Behind the robot's two charging contacts sit 48 V terminals, live while it charges. Shut them in, so that a loose nut or lug can never bridge the poles and water can't collect.

Datum: the back of the insulating block that holds the contacts, at its middle. The block is 140 mm wide and 50 high. It leans 14.25° from upright with the robot's tail, so that its back faces slightly downward.
- M6 studs stand out 14 mm at x ±30, with nuts 10 mm across flats.
- Each has a ring terminal whose barrel points down and ends 18 mm below the stud. Its 4 mm lead lies with its middle 7 mm behind the block.
- M4 screws come through the block at x ±62 and stand out 6 mm.
- There is 27 mm of depth before other wiring.

No load beyond vibration. Damp air, some spray. Quantity: 100 a year.

Each pole gets a room of its own. The cover is a box of 136 x 48 x 19 mm with a 5 mm wall down the middle, so a nut that works loose stays with its own stud. Outer walls and back are 2.5 mm. Inside it is 16.5 mm deep, 2.5 mm more than the studs, and it reaches 21.5 mm below them, past the terminals' barrels.

Under each stud a notch 4.6 mm wide and 9.5 deep lets the lead out downward. Water doesn't all run off that way: as the block leans, the floor of the box falls toward its back, 7 mm behind the notch, and without a drain a pool up to 1.7 mm deep stays in each room. So each room has a 5 mm drain hole through its bottom wall, at x ±45 and with its middle 14.5 mm behind the block. It reaches 0.5 mm past the room's depth, and so opens the lowest corner over a width of 3 mm; a hole that only touches the corner leaves some water there.

The ends are solid for 12 mm. Each has a 5.6 mm hole for a heat-set M4 insert, which the screws through the block reach. A 5 mm hole is too tight for the usual M4 insert, and 5.6 mm still leaves 3.2 mm of plastic on either side.

ASA insulates and stands the weather. Printed on its back, the box is open upward and needs no supports.

CAD program (FreeCAD, mm):

```python
"""Terminal cover. Shuts in each docking contact's nuts and lug; the leads leave downward, which is -Y here. The open face lies on the block at z = 0, and the box's back at -Z"""

import FreeCAD as App
import Part
from FreeCAD import Vector

CHARGE_X = 30
CHARGE_SCREW_X = 62
TERMINAL_COVER, TERMINAL_WALL, TERMINAL_ROOM, TERMINAL_NOTCH, TERMINAL_INSERT = (136, 48, 19), 2.5, 56, (4.6, 9.5), (5.6, 8)  # a room for each pole
TERMINAL_DRAIN = (5, 45, 14.5)  # diameter, x, and distance behind the block; it opens each room's lowest corner


def block(x0, x1, y0, y1, z0, z1, r=0):
    """A box between those limits, its upright edges rounded by r."""
    box = Part.makeBox(x1 - x0, y1 - y0, z1 - z0, Vector(x0, y0, z0))
    if r:
        box = box.makeFillet(r, [e for e in box.Edges if e.BoundBox.ZLength > (z1 - z0) / 2])
    return box


(x, y, z), (wide, deep) = TERMINAL_COVER, TERMINAL_NOTCH
half = y / 2 - TERMINAL_WALL
cover = block(-x / 2, x / 2, -y / 2, y / 2, -z, 0, 4)
for s in (-1, 1):
    x0, x1 = sorted((s * TERMINAL_WALL, s * TERMINAL_ROOM))
    cover = cover.cut(block(x0, x1, -half, half, TERMINAL_WALL - z, 0, 2))
    cover = cover.cut(block(s * CHARGE_X - wide / 2, s * CHARGE_X + wide / 2, -y / 2, 0, -deep, 0))
    cover = cover.cut(Part.makeCylinder(TERMINAL_INSERT[0] / 2, TERMINAL_INSERT[1] + 2, Vector(s * CHARGE_SCREW_X, 0, 0), Vector(0, 0, -1)))
    cover = cover.cut(Part.makeCylinder(TERMINAL_DRAIN[0] / 2, TERMINAL_WALL, Vector(s * TERMINAL_DRAIN[1], -y / 2, -TERMINAL_DRAIN[2]), Vector(0, 1, 0)))

result = cover.removeSplitter()
Part.show(result)
```
